In a three-axis camera gimbal this bracket hangs from the pan motor and holds the roll motor. The two axes cross at right angles; take that crossing as the datum. The pan motor's turning face looks down, 30.5 mm above it. The roll motor's fixed face stands upright and looks back, 18.5 mm behind it. Both motors are 20 mm across, with a 6 mm pilot and two M1.6 threads on a 12 mm circle, set across the aircraft. About 110 g of motors, yoke and camera hang from the roll motor, centred no more than 38.5 mm ahead of its face. Motor torque peaks at 0.03 N m. The bracket must not flex visibly in the picture. Yearly volume: 20,000.

Two flat motor seats at a right angle make an L, and stiffness matters more than strength. 1.1 N at 38.5 mm bends the narrow top of the upright, 13 x 2 mm, with only 5 MPa. Die-cast A380 gives a stiff part with 2 mm walls at this volume.

Each leg widens from 13 mm at the corner to a rounded end of about 19.5 mm, just inside its motor's rim. Two small gussets, 2 mm wide, stand in the inner corner and stop the L from opening and closing. They sit to either side of the middle.

I cast it with the corner pointing up. Both legs then slope at 45 degrees to the pull and release without draft, so the seats stay flat and square. The 6.05 mm pilot bores and the 1.8 mm screw holes are drilled afterwards, since they set how truly the axes cross. Paint finishes it.

CAD program (CadQuery, mm):

```python
"""Pan arm. x points forward, y to the left, z up; the pan and roll axes cross at (111, 0, 49.5)."""

import math
import cadquery as cq

TILT_AT, PAN_X = (131, 0, 49.5), 111
GIMBAL_MOTOR_D = 20
GIMBAL_MOTOR_H = 7
GIMBAL_PCD = 12
GIMBAL_PILOT = 6
YOKE_BACK = -31.5
ARM_T = 2
ROLL_X = TILT_AT[0] + YOKE_BACK - GIMBAL_MOTOR_H
PAN_TOP = 87


def tan(angle):
    return math.tan(math.radians(angle))


def motor_holes(plane, depth):
    """A gimbal motor's pilot and its two screws, drilled along the plane's normal."""
    return (
        cq.Workplane(plane)
        .circle((GIMBAL_PILOT + 0.05) / 2)
        .pushPoints([(GIMBAL_PCD / 2, 0), (-GIMBAL_PCD / 2, 0)])
        .circle(1.8 / 2)
        .extrude(depth)
    )


r, top, z = GIMBAL_MOTOR_D / 2, PAN_TOP - GIMBAL_MOTOR_H, TILT_AT[2]
back = ROLL_X - ARM_T

pan_plate = (
    cq.Workplane("XY", origin=(0, 0, top - ARM_T))
    .polyline([(back, 6.5), (back, -6.5), (PAN_X + r, -r - 1.3), (PAN_X + r, r + 1.3)])
    .close()
    .extrude(ARM_T)
    .edges("|Z and >X")
    .fillet(r - 0.5)
)

roll_plate = (
    cq.Workplane("YZ", origin=(back, 0, 0))
    .polyline([(6.5, top), (-6.5, top), (-r - 1, z - r), (r + 1, z - r)])
    .close()
    .extrude(ARM_T)
    .edges("|X and <Z")
    .fillet(r - 0.5)
)

corner = cq.Plane(origin=(ROLL_X - 0.7, 0, top - ARM_T + 0.7), xDir=(0, 1, 0), normal=(1, 0, -1))
draft = 4.5 * tan(4)
ribs = (
    cq.Workplane(corner)
    .center(5.2, 0)
    .rect(2, 12)
    .workplane(offset=4.5)
    .rect(2 - 2 * draft, 12 - 2 * draft)
    .loft(ruled=True)
    .mirror("XZ", union=True)
    .intersect(
        cq.Workplane("XY", origin=(ROLL_X - 1, 0, z))
        .box(PAN_X - ROLL_X + 1, 18, top - 1 - z, centered=(False, True, False))
    )
)

pan_motor = cq.Plane(origin=(PAN_X, 0, top), xDir=(0, 1, 0), normal=(0, 0, -1))
roll_motor = cq.Plane(origin=(back, 0, z), xDir=(0, 1, 0), normal=(1, 0, 0))

result = (
    pan_plate.union(roll_plate)
    .union(ribs)
    .cut(motor_holes(pan_motor, ARM_T))
    .cut(motor_holes(roll_motor, ARM_T))
)
```
